Cells and circuit boards weighing 0.5 kg ride on the floor of a small indoor robot, of which 2,000 are built a year. The floor is fitted from below against two side flanges, each 11 mm wide with outer edges 141 mm apart, and M3 screws enter them at x ±64.5, y ±52.7 from the floor's centre; the end panels' flanges, 1.52 mm thick and nearly level with it, leave an opening 151 mm long. Its upper face stands 15.2 mm above the ground, 10 mm must stay free below screw heads 2.4 mm high, and it may weigh 100 g. The customer's fittings need six 3.2 mm holes, at x, y (-23, 0), (23, 0), (-23, 50.8), (23, 50.8), (-9.5, -12) and (18.5, -12) from the floor's centre.

Ground clearance leaves 2.8 mm for the plate's thickness, and the mass limit is tighter. I use 1.52 mm 5052-H32, which comes to 141 x 150.4 x 1.52 mm, or about 86 g.

If a 50 mm wide strip alone carries 5 N at the middle of the 129 mm screw span, it sees 8 MPa and sags about 0.2 mm. Steel within 100 g would be 0.6 mm thick and sag over 1 mm.

The plate is laser cut and stays flat, with no bends. Its length leaves 0.3 mm to each end panel, and its thickness matches their flanges, so the underside is level to 0.15 mm. The four fixing holes are 3.6 mm for M3 screws, because the folded sides vary in position. Six 3.2 mm holes take the customer's fittings. The corners are rounded to 1.52 mm, and the plate is deburred and clear anodised.

The model, in CadQuery:

```python
"""Floor plate. Lies flush between the end panels' lower flanges."""

import cadquery as cq

SHEET = 1.52  # stock gauge
BEND_R = SHEET
FRAME_W = 141
OPENING_L = 151
SEAM = 0.3
HOLE_D = 3.2
FRAME_BOLT_HOLE_D = 3.6
BOLT_X = 64.5
PLATE_BOLT_Y = 52.7
FLOOR_HOLES = [(-23, 0), (23, 0), (-23, 50.8), (23, 50.8), (-9.5, -12), (18.5, -12)]

floor = (
    cq.Workplane("XY")
    .rect(FRAME_W, OPENING_L - 2 * SEAM)
    .extrude(SHEET)
    .edges("|Z")
    .fillet(BEND_R)
    .faces(">Z")
    .workplane(origin=(0, 0, SHEET))
    .pushPoints(FLOOR_HOLES)
    .hole(HOLE_D)
    .faces(">Z")
    .workplane(origin=(0, 0, SHEET))
    .rarray(2 * BOLT_X, 2 * PLATE_BOLT_Y, 2, 2)
    .hole(FRAME_BOLT_HOLE_D)
)

result = floor
```
